A robot's depth camera must look out through its visor, well ahead of the plate that carries it. Two of these hold it there.

- Datum: the plate's front face. The camera's flat back has to stand 44 mm ahead of it.
- The plate is 8 mm thick and has two 3.4 mm holes, 45 mm apart.
- The camera has M3 threads, 4 mm deep, opposite those holes. It measures 90 × 25 × 25 mm and weighs 75 g.
- The head turns quickly, and the camera mustn't tilt or shake.
- Indoors and on dry stages.
- Two per robot, 600 a year.

The simplest thing that fixes a distance is a tube with a screw through it. An M3 × 55 passes the 8 mm plate and the 44 mm spacer and still has 3 mm left for the camera's 4 mm thread, so the spacer needs no thread of its own.

I take 8 × 2 mm tube in 6061-T6. The 4 mm bore clears the screw, and the 8 mm ends stand square on plate and camera with 38 mm² each, which keeps the camera from rocking. One weighs 44 × 38 × 0.0027 = 4.5 g.

The tube is sawn to length and tumbled to take off the burrs. Both pieces of a pair should come from the same saw setting, since a difference in length would tilt the camera.

The part in CadQuery (millimetres):

```python
"""Camera spacer."""

import cadquery as cq

CAMERA_SPACER = 44

result = cq.Workplane("XY").circle(8 / 2).circle(4 / 2).extrude(CAMERA_SPACER)
```
